Under a conveyor's tail pulley the returning belt runs onto the drum, and beside the belt's edge a hand could reach that nip from below. A shield is needed on each side, 600 a year, carried by a steel cheek that travels with the pulley; the cheeks' inner faces are 219.7 mm from the conveyor's middle, and each cheek's lower edge runs from 86 mm ahead of the pulley's axis to 12 mm behind it, 85 mm below the axis. The belt is 355.6 mm wide and may drift 35 mm either way, its outer face passes 79.2 mm below the axis at the pulley and 1.2 mm higher at the cheek's front end, and the gap to it must stay at 5 mm or less; the shield bears no load but a hand's push.

Width is what matters here. With the belt in the middle, the open lane between its edge and the cheek is 42 mm. Drift to the far side adds 35 mm, which makes 77 mm. The foot is 85 mm wide, so it still laps the belt by 8 mm at the worst.

Its length of 98 mm follows the cheek's lower edge, and so runs from well ahead of the nip to 12 mm past the pulley's axis. With its underside flush with the cheek's, the 3.04 mm thickness puts the upper face 82 mm below the axis: 2.8 mm from the belt at the pulley and 3.9 mm at the front.

It is a flat S235 piece, laser-cut and then welded to the cheek along one long edge. Being flat and symmetrical, the same piece serves left and right. The two free corners have a 10 mm radius.

CAD program (build123d, mm):

```python
"""Cradle foot. Welded to a cradle, under the return run: it closes the lane beside the belt. x counts outward from the cradle's inner face, y from the foot's middle."""

from build123d import *

GAUGE = 3.04  # 11 gauge
TAIL_GUARD_Y = -86
CRADLE_TOE = 12
CRADLE_FOOT_W = 85
CRADLE_FOOT_CORNER = 10

with BuildPart() as foot:
    with BuildSketch() as sole:
        Rectangle(CRADLE_FOOT_W, CRADLE_TOE - TAIL_GUARD_Y, align=(Align.MAX, Align.CENTER))
        fillet(sole.vertices().group_by(Axis.X)[0], CRADLE_FOOT_CORNER)
    extrude(amount=GAUGE)

result = foot.part
```
